- Main plate of a drone; x forward, y left, from its centre, in mm. "×4" repeats each quarter turn.
- Arm clamps on the diagonals, radii 50 and 82: M3 at ±18.5 across, 3 mm pins at 11 to the right looking outward. The clamps are 44 mm wide, 8 thick and 42 tall; a second 2 mm plate, screwed on top of them, shares the arms' loads.
- M3: speed controllers (54 and 82, ±6.5) ×4; board posts, radius 59, diagonals; cover ring, radius 98.5 at 22° ×4; leg sockets (±40 ±9.5, ±126.5 ±11); camera boom (119 ±6.5, ±17); launcher bracket (±8, −123). Cover ring and launcher bracket take 2.9 mm thread-forming screws, through the same 3.4 mm holes.
- M4 pillars (±38, ±62).
- Passing through: 52 mm launcher tube at (0, −165); plugs 14 × 5.6 at (65, ±27) ×4; leads at the centre, (0, ±95.5), (95.5, 0), (114, 0).
- Loads: each arm presses 990 N down at radius 50 and pulls 1,070 N up at 82; each leg pushes up 97 N.
- Rain must drain outside radius 92. 60 a year.

All the neighbours meet its two flat faces or pass through, so this is a laser-cut sheet: 2 mm 7075, anodised. The holes for the clamps' pins are drilled in a jig, because they set the arms' line.

A 210 mm disc covers clamps, controllers and cover ring. Wings 112 mm wide reach out to the legs, and a 48 mm tongue carries the boom. Where wings and tongue leave the disc, 10 mm fillets spread the stress.

A wing is weakest at the inner edge of its lead slot. Two legs give 194 N × 34 mm over 85 × 2² / 6 = 57 mm³, about 116 MPa, which 7075 carries easily.

The arms load the plate harder. Over the 24 mm between an arm's two clamps, this plate and the upper one share 1,070 N, and the clamps keep their ends parallel. That gives 535 N × 12 mm over 44 × 2² / 6 = 29 mm³, about 219 MPa, under half of 7075-T6's yield.

Lead openings are larger than the leads and plugs, leaving room for rubber edging. Both wings are notched alike, 1 mm clear of the launcher tube, which passes the right one. Four 4 mm drains lie at radius 96.

CAD program (build123d, mm):

```python
"""Lower hub plate."""

import math
from functools import cache
from build123d import *

def sin(degrees):
    return math.sin(math.radians(degrees))


def cos(degrees):
    return math.cos(math.radians(degrees))


def polar(radius, angle):
    return radius * cos(angle), radius * sin(angle)


def fourfold(points, start=0):
    """The points turned by start, and again by each quarter turn."""
    return [(x * cos(a) - y * sin(a), x * sin(a) + y * cos(a)) for a in range(start, start + 360, 90) for x, y in points]


def corners(x, y):
    return [(x, y), (-x, y), (-x, -y), (x, -y)]


M3_CLEAR = 3.4
M4_CLEAR = 4.5
PLATE_T = 2
HUB_Z = 432
HUB_D = 210
HUB_HOLE_D = 52
WING_W, WING_Y, TONGUE_W, TONGUE_X = 112, 151, 48, 131
DRAIN_D = 4
DRAIN_R = 96
CLAMP_R = (50, 82)
CLAMP_SCREW_Y = 18.5
CLAMP_DOWEL_Y = -11
DOWEL_HOLE = 3.05
CLAMP_SCREWS = [(r, y) for r in CLAMP_R for y in (CLAMP_SCREW_Y, -CLAMP_SCREW_Y)]
CLAMP_DOWELS = fourfold([(r, CLAMP_DOWEL_Y) for r in CLAMP_R], 45)
CABLE_Y, CABLE_SLOT, GROMMET = 95.5, (27.6, 7.6), (5.5, 8, 10.6, 1.2)  # the grommet's bore, groove, flange and lip
ESC_Y = 6.5
ESC_SCREW_R = (54, 82)
SUPPLY_AT = (65, 27)
SUPPLY_WINDOW = (21, 10)
SUPPLY_SPOTS = [(SUPPLY_AT[0], side * SUPPLY_AT[1]) for side in (1, -1)]
COLLAR_BOSS_R = 98.5
COLLAR_ANGLE = 22
COLLAR_SCREWS = fourfold([polar(COLLAR_BOSS_R, COLLAR_ANGLE)])
BOARD_HOLE_R = 59
BOARD_HOLES = fourfold([(BOARD_HOLE_R, 0)], 45)
PILLAR_AT = (38, 62)
BALL_D = 46
TRACK = 456
LEG_X, SPLAY = 40, 14
LEG_SPAN = (HUB_Z - PLATE_T - BALL_D / 2) / cos(SPLAY)  # along the leg, from the skid's axis to the hub
LEG_TOP_Y = TRACK / 2 - LEG_SPAN * sin(SPLAY)
LEG_SCREW = (9.5, 11)
CHUTE_Y = 165
CHUTE_D = 52
BAND_SCREWS = [(-8, 42), (8, 42)]
NOSE_X = 119
NOSE_LEAD_X = NOSE_X - 5
NOSE_SCREWS = [(NOSE_X + x, y) for x, y in corners(6.5, 17)]
LEG_SCREWS = [(x + u, y + v) for x, y in corners(LEG_X, LEG_TOP_Y) for u, v in corners(*LEG_SCREW)]
ESC_SCREWS = fourfold([(r, y) for r in ESC_SCREW_R for y in (ESC_Y, -ESC_Y)])
BAND_HOLES = [(x, y - CHUTE_Y) for x, y in BAND_SCREWS]


@cache
def make_lower_hub_plate():
    with BuildPart() as part:
        with BuildSketch() as plan:
            Circle(HUB_D / 2)
            RectangleRounded(WING_W, 2 * WING_Y, 6)
            RectangleRounded(TONGUE_X, TONGUE_W, 3, align=(Align.MIN, Align.CENTER))
            fillet([v for v in plan.vertices() if abs(math.hypot(v.X, v.Y) - HUB_D / 2) < 0.01], 10)
            with Locations((0, CHUTE_Y), (0, -CHUTE_Y)):
                Circle(CHUTE_D / 2 + 1, mode=Mode.SUBTRACT)
            Circle(HUB_HOLE_D / 2, mode=Mode.SUBTRACT)
            with Locations((0, CABLE_Y), (0, -CABLE_Y)):
                SlotOverall(*CABLE_SLOT, mode=Mode.SUBTRACT)
            for angle in range(0, 360, 90):
                with Locations(Rot(0, 0, angle)), Locations(*SUPPLY_SPOTS):
                    SlotOverall(*SUPPLY_WINDOW, mode=Mode.SUBTRACT)
            with PolarLocations(DRAIN_R, 4, 45):  # outside radius 92, where rain must drain
                Circle(DRAIN_D / 2, mode=Mode.SUBTRACT)
            with Locations(*CLAMP_DOWELS):
                Circle(DOWEL_HOLE / 2, mode=Mode.SUBTRACT)
            with Locations(*fourfold(CLAMP_SCREWS, 45), *ESC_SCREWS, *BOARD_HOLES, *COLLAR_SCREWS, *LEG_SCREWS, *NOSE_SCREWS, *BAND_HOLES):
                Circle(M3_CLEAR / 2, mode=Mode.SUBTRACT)
            with Locations(*corners(*PILLAR_AT)):
                Circle(M4_CLEAR / 2, mode=Mode.SUBTRACT)
            with Locations((NOSE_LEAD_X, 0), (CABLE_Y, 0)):
                Circle(GROMMET[1] / 2, mode=Mode.SUBTRACT)
        extrude(amount=PLATE_T)
    return part.part


result = make_lower_hub_plate()
```
